Under the coil spring of a robot's drive arm, something must hold the spring's foot and also guide the arm sideways along a fixed 14 mm steel rod that runs up through the spring. The spring is 42 mm across and presses with 125 to 260 N; the arm's seat below is 3 mm steel with a slotted window of 28.4 x 19 mm, long side along the robot, centred on the rod. As the arm swings from 5 degrees down to 6 degrees up, the seat shifts up to 4 mm lengthwise against the rod, the wheel pushes sideways with up to 90 N, and a rubber buffer with a 25 mm tip strikes inside the spring at full rise. The robots use 2,000 a year and get no lubrication.

Sliding on steel without grease, and at 2,000 a year, points to moulded acetal from one small tool.

The body is a shallow cup with a 2 mm floor and a wall 6 mm high. Inside it measures 44 mm, so the spring's foot has 1 mm of play all round. The spring holds the cup down, so it needs no screw.

A slot of 24 x 14.6 mm runs through the floor. Across the robot it leaves the rod 0.3 mm a side, which guides the arm. Lengthwise it leaves 5 mm each way, more than the 4 mm shift.

Below the floor a collar of 28 x 18.6 mm drops 2.5 mm into the seat's window. It carries the side load into the steel and stops the cup from turning, and it stays within the 3 mm sheet.

Walls of about 2 mm throughout cool evenly. The cup's wall has 1 degree of draft, the slot half a degree, and a 0.5 mm chamfer leads the rod in.

CAD program (build123d, mm):

```python
"""Spring cup."""

import math
from build123d import *

CUP_D, CUP_WALL, CUP_H, CUP_DRAFT = 48, 2, 6, 1  # the spring's foot has 1 of play
COLLAR_H = 2.5
COLLAR_PLAY = 0.2
SLOT_LEAD = 0.5
ROD_SLOT = (24, 14.6)
CUT = Mode.SUBTRACT


def outline(corners, plane=Plane.XY):
    """A sketch through corners (u, v) or (u, v, radius)."""
    area = sum(a[0] * b[1] - b[0] * a[1] for a, b in zip(corners, [*corners[1:], corners[0]]))
    corners = corners if area > 0 else corners[::-1]
    with BuildSketch(plane) as sketch:
        Polygon(*[c[:2] for c in corners], align=None)
        for u, v, r in [c for c in corners if len(c) > 2 and c[2]]:
            fillet(sketch.vertices().sort_by_distance((u, v, 0))[0], r)
    return sketch.sketch


def turned(corners, mode=Mode.ADD):
    """A section (radius, z) revolved about Z."""
    revolve(outline(corners, Plane.XZ), Axis.Z, mode=mode)


def slope(degrees):
    return math.tan(math.radians(degrees))


outer, inner, top, lean = CUP_D / 2, CUP_D / 2 - CUP_WALL, CUP_WALL + CUP_H, slope(CUP_DRAFT)
with BuildPart() as cup:
    turned([(0, 0), (outer, 0, CUP_WALL), (outer + top * lean, top), (inner + CUP_H * lean, top), (inner, CUP_WALL, CUP_WALL / 2), (0, CUP_WALL)])
    with BuildSketch():
        SlotOverall(*[size + 2 * CUP_WALL for size in ROD_SLOT])
    extrude(amount=-COLLAR_H)
    fillet(cup.faces().filter_by(Plane.XY).sort_by(Axis.Z)[1].inner_wires()[0].edges(), COLLAR_PLAY)
    with BuildSketch(Plane.XY.offset(-COLLAR_H)):
        SlotOverall(*ROD_SLOT)
    extrude(amount=COLLAR_H + CUP_WALL, taper=-CUP_DRAFT / 2, mode=CUT)
    chamfer(cup.faces().filter_by(Plane.XY).sort_by(Axis.Z)[-2].inner_wires()[0].edges(), SLOT_LEAD)

result = cup.part
```
